Two rollers, one at each end of a common axle, carry the upper run of a rubber track. The axle turns with them in a fixed hub. All distances are from the axle's middle, the same on both sides.

- Bearings: bore 15 mm, inner rings from 17 to 26 mm, to be held against the axle.
- Seal sleeves: bore 15 mm, from 26 to 36 mm.
- Roller bosses: bore 15 mm, from 36 to 50 mm. Each roller's tread runs out to 77 mm.
- On the machine's inner side only, a fixed flange stands behind part of the roller, at 98 mm.
- On the outer side, a guard that unscrews covers the lower part of the roller, at 86 mm.
- Rings, sleeves and rollers must be clamped together, and the rollers must come off with hand tools.
- Nothing beyond 85 mm.
- Load: 450 N shared by both rollers, turning at about 140 rpm.
- Mud and water outside the seals.
- 100 a year.

The clamping runs in one line: shoulder, bearing ring, sleeve, roller, washer, nut. The middle is 19 mm thick and ends in a shoulder at 17 mm on each side. The bearing seats are 15.01 mm for a light press. Outside them the axle drops to 14.96 mm, so it slides through sleeves and rollers by hand.

An M12 thread at each end takes a lock nut on a washer 24 mm wide and 2.5 mm thick. The nut alone, 18 mm across flats, would overlap the roller's bore by only 1.5 mm. The thread's relief starts at 48 mm, inside the roller's boss, so the nut tightens on the roller before it runs out of thread. The axle ends at 70 mm.

First the guard comes off, as it leaves the outer roller only 9 mm, and the track is slackened and lifted off the rollers. The outer roller then slides off once its nut is undone. The inner one can't: it must move 34 mm to clear the axle's end, and the flange leaves it 21 mm. So it is set in place first, and the axle goes through it from outside. To take it off, remove the outer roller, sleeve and seal, then undo the inner nut and draw the axle out by its outer thread with a puller; the outer bearing comes with it. The axle has no flats and would turn with the last nut, so hold it by two thin M12 nuts locked against each other on the bare outer thread.

Each roller's 225 N acts about 30 mm outside the bearing seat. That is 6.8 N m on a 15 mm section, or 20 MPa. The stress is low; 42CrMo4 is chosen for the threads, which are tightened hard and undone in the field. The part is turned and threaded at both ends.

The part in build123d (millimetres):

```python
"""Roller axle."""

from collections import namedtuple
from functools import cache
from build123d import *

BOGIE_T = 12
SLIP = 0.04
SEAT = 0.01
WheelSet = namedtuple("WheelSet", "bearing bore outer width shoulder waist hub_d plate sleeve_d boss_end thread pitch end")
SETS = {"Wheel": WheelSet("6204", 20, 47, 14, 12, 25, 56, BOGIE_T, 28, 60, 16, 2, 85), "Roller": WheelSet("6002", 15, 32, 9, 17, 19, 42, 6, 20, 50, 12, 1.75, 70)}
SLEEVE = (26, 36)


def outline(points):
    """A flat face through (x, y) points; a third number rounds that corner."""
    face = Face(Wire.make_polygon([p[:2] for p in points]))
    for x, y, r in (p for p in points if len(p) == 3):
        face = face.fillet_2d(r, [face.vertices().sort_by_distance((x, y, 0))[0]])
    return face if face.normal_at().Z > 0 else -face


def half_section(profile):
    """The face that is revolved about z, from (radius, z) points."""
    return Plane.XZ * outline(profile)


def axle_profile(k):
    """From the waist to one end: bearing seat, wheel seat, thread relief, thread."""
    seat, slip, top, core, run = (k.bore + SEAT) / 2, (k.bore - SLIP) / 2, k.thread / 2, k.thread / 2 - 0.75 * k.pitch, k.boss_end - 2
    return [(k.waist / 2, k.shoulder), (seat, k.shoulder), (seat, SLEEVE[0]), (slip, SLEEVE[0] + 1), (slip, run - 1), (slip - 0.6, run), (core, run), (core, run + 4), (top, run + 4), (top, k.end - 1.5), (top - 1.5, k.end), (0, k.end)]


@cache
def make_axle(kind):
    half = axle_profile(SETS[kind])
    with BuildPart() as axle:
        revolve(half_section([(r, -z) for r, z in half[::-1]] + half), Axis.Z)
    return axle.part


result = make_axle('Roller')
```
